- Lifts a quarter of a 25 g toy drone: 0.06 N in hover, about 0.12 N at full throttle.
- Turns clockwise seen from above, at up to 36,000 rpm.
- Datum: the motor's top face, on its shaft axis.
- Shaft: 0.8 mm, plain, standing out 4.8 mm. A cover round it reaches 0.8 mm up.
- Motor torque: 0.3 mN·m continuous, about 0.47 in bursts, 1.1 when blocked.
- Room: the drone's canopy is 20 mm from the axis in plan; the next rotor axis is 48.6 mm away.
- The user changes it without special tools; it must not come off in flight.
- It hits grass, walls and fingers.
- 400,000 a year.

With 20 mm to the canopy, I take a radius of 19 mm. Tips then run at 3,770 rad/s x 0.019 m = 72 m/s and will hit things, so the material is PA6, which bends before it breaks. Two blades and a hub come out of a plain two-plate injection mould.

The pitch is 21 mm. At 600 turns a second that advances 12.6 m/s, well above the 6.6 m/s or so of air that the disc draws down at full lift, so the blades still meet the air at a working angle. Toward the hub the blade angle is held to 32°. The chord is widest, 6.1 mm, at 10 mm radius. Sections have a round nose, are at most 0.78 mm thick so that they fill, and end in a 0.3 mm trailing edge.

The hub grips 2.3 mm of shaft in a 0.75 mm bore. That bore is held to ±0.03 mm, so the tightest and loosest both grip. The hub starts 1.3 mm above the motor, leaving 0.5 mm over the cover for a lever.

CAD program (CadQuery, mm):

```python
"""Propeller CW. The shaft's axis is z, pointing up; the motor's top face, the datum, lies at z = 23."""

import math
import cadquery as cq

MOTOR_L = 15
SHAFT_OUT = 4.8
MOTOR_Z = 8
PROP_R, CHORD, WIDEST_AT, PITCH, ROOT_ANGLE, CAMBER = 19, 6.1, 10, 21, 32, 0.04
BLADE_T, TIP_T, TRAILING_T = 0.78, 0.6, 0.3      # thick enough to fill
AEROFOIL = [(0.025, 0.42), (0.1, 0.77), (0.3, 1), (0.55, 0.96), (0.8, 0.74)]    # shares of chord and thickness, from the round nose back
BLADE_Z, HUB_R, HUB_BOTTOM, HUB_TOP = 28.9, 1.55, 24.3, 30.8
HUB_BORE = 0.75
HUB_GRIP = 2.3


def polar(r, angle):
    return r * math.cos(math.radians(angle)), r * math.sin(math.radians(angle))


def blade_stations():
    """Radius, chord and blade angle from inside the hub to the tip."""
    root, count = 0.8, 12
    for k in range(count + 1):
        r = root + (PROP_R - root) * math.sin(math.pi / 2 * k / count * 0.94) / math.sin(math.pi / 2 * 0.94)
        reach = WIDEST_AT - 0.2 if r < WIDEST_AT else PROP_R - WIDEST_AT + 0.15
        helix = math.degrees(math.atan(PITCH / (2 * math.pi * r)))
        yield r, CHORD * math.sqrt(1 - ((r - WIDEST_AT) / reach) ** 2), (helix**-6 + ROOT_ANGLE**-6) ** (-1 / 6)


def camber_point(r, chord, angle, turn, share):
    """A point of a blade's mean line, at a share of the chord from the leading edge."""
    y, z = polar(chord * (0.5 - share), angle)
    return cq.Vector(r, -turn * y, BLADE_Z + z + 4 * CAMBER * chord * share * (1 - share))


turn = 1

sections = []
for r, chord, angle in blade_stations():
    thickest = TIP_T + (BLADE_T - TIP_T) * math.sqrt(chord / CHORD)
    rows = [*((share, part * thickest) for share, part in AEROFOIL), (1, TRAILING_T)]
    rows = [*rows[::-1], (0, 0), *((share, -t) for share, t in rows)]
    steps = [math.copysign(math.sqrt(share), -t) for share, t in rows]
    points = [camber_point(r, chord, angle, turn, share) + cq.Vector(0, 0, t / 2) for share, t in rows]
    sections.append(cq.Workplane("XY").spline(points, parameters=steps).close().val())
blade, seat = cq.Workplane(obj=cq.Solid.makeLoft(sections)), MOTOR_Z + MOTOR_L + SHAFT_OUT

hub = (
    cq.Workplane("XZ")
    .moveTo(0, HUB_TOP)
    .lineTo(0, seat)
    .lineTo(HUB_BORE / 2, seat)
    .lineTo(HUB_BORE / 2, seat - HUB_GRIP)
    .lineTo(HUB_BORE / 2 + 0.25, HUB_BOTTOM)
    .lineTo(HUB_R - 0.1, HUB_BOTTOM)
    .lineTo(HUB_R, BLADE_Z - 1)
    .lineTo(HUB_R, HUB_TOP - 1)
    .tangentArcPoint((HUB_R - 1, HUB_TOP), relative=False)
    .close()
    .revolve(360, (0, 0, 0), (0, 1, 0))
)

result = hub.union(blade).union(blade.rotate((0, 0, 0), (0, 0, 1), 180))
```
